Housing for the tilting lever of a seam probe, 200 a year. Datum: the lever's pivot; plus is toward the probe's body.

- The pivot's gimbal ring, 16.94 mm long, hangs on two opposed M3 screws put in from outside.
- A sliding cup, 16.97 mm in diameter, lies from +7 to +34.3 mm and needs close guidance. A spring of about 24 N, 14.5 mm outside and 12.1 inside, presses it forward and needs a seat at +35.
- The lever's tail, 6 mm thick, runs back to +75. It must be stopped at about 3.7° of tilt in any direction.
- A rubber disc, 19 x 1.5 mm, closes the front at –5.
- Behind: a body with an M20 x 1 thread in an 8 mm wall, its face at +53. A 22 mm sleeve grips the outside from +33 to +53.
- A magnet on the tail works sensors nearby. Spatter outside.

Everything here is round and shares one axis, so it is a turned tube: 22 mm outside, 69.5 mm long. Stainless 303 stands spatter, gives the cup a hard, smooth bore, and barely attracts the magnet.

A rib from +35 to +39 does two jobs. Its front face seats the spring, and its 11.1 mm hole stops the tail: 39 × sin 3.7° + 3 = 5.5 mm from the axis. Being round, it stops every direction alike. Because of the rib, the tube is bored from both ends.

The front bore is 17 mm, which guides the cup with 0.03 mm play and leaves a 2.5 mm wall: three turns of thread for each M3, beyond the relief under its head. The rear bore is 15 mm, so the tail clears it at full tilt.

The rubber disc snaps into a groove 1.3 mm wide, which squeezes it. An M20 x 1 stud, 7 mm long with a relief, draws the shoulder against the body.

CAD program (build123d, mm):

```python
"""Probe nose. Its origin is the gimbal's centre; its stud is M20 x 1."""

from build123d import *

RELIEF = 0.75
NOSE_Z, NOSE_D, NOSE_BORE, NOSE_THREAD, NOSE_STUD_L, NOSE_REAR_BORE = 90.5, 22, 17, 20, 7, 15
BOOT_Z = 95
BOOT_D = 19
BOOT_GROOVE = 1.3
PIVOT_Z = 100
RIB_Z = (135, 139)
RIB_BORE = 11.1
BODY_Z = 153
HIGH = (Align.CENTER, Align.CENTER, Align.MAX)
PY = (0, 1, 0)


def facing(way, *points):
    """Places at the points, each with its z along way: out of a hole's mouth, or toward a screw's head."""
    return [Plane(origin=p, z_dir=way).location for p in points]


def hole(d, depth):
    Cylinder(d / 2, depth, align=HIGH, mode=Mode.SUBTRACT)


def drawn(points, plane=Plane.XZ):
    """A sketch through corner points; on the XZ plane they are radius and height of a turned section."""
    with BuildSketch(plane) as sketch:
        with BuildLine():
            Polyline(*points, close=True)
        make_face()
    return sketch.sketch


r, stud, bore, rib, rear, end = NOSE_D / 2, NOSE_THREAD / 2, NOSE_BORE / 2, RIB_BORE / 2, NOSE_REAR_BORE / 2, BODY_Z + NOSE_STUD_L
outside = [(r - 1, NOSE_Z), (r, NOSE_Z + 1), (r, BODY_Z), (stud - RELIEF, BODY_Z), (stud - RELIEF, BODY_Z + 2), (stud, BODY_Z + 2), (stud, end - RELIEF), (stud - RELIEF, end)]
inside = [(rear, end), (rear, RIB_Z[1]), (rib, RIB_Z[1]), (rib, RIB_Z[0]), (bore, RIB_Z[0]), (bore, BOOT_Z + BOOT_GROOVE), (BOOT_D / 2, BOOT_Z + BOOT_GROOVE), (BOOT_D / 2, BOOT_Z), (bore, BOOT_Z), (bore, NOSE_Z + 0.4), (bore + 0.4, NOSE_Z)]
with BuildPart() as nose:
    revolve(drawn([(x, z - PIVOT_Z) for x, z in outside + inside]), Axis.Z)
    with Locations(*facing(PY, (0, r, 0))):
        hole(3, NOSE_D)

result = nose.part
```
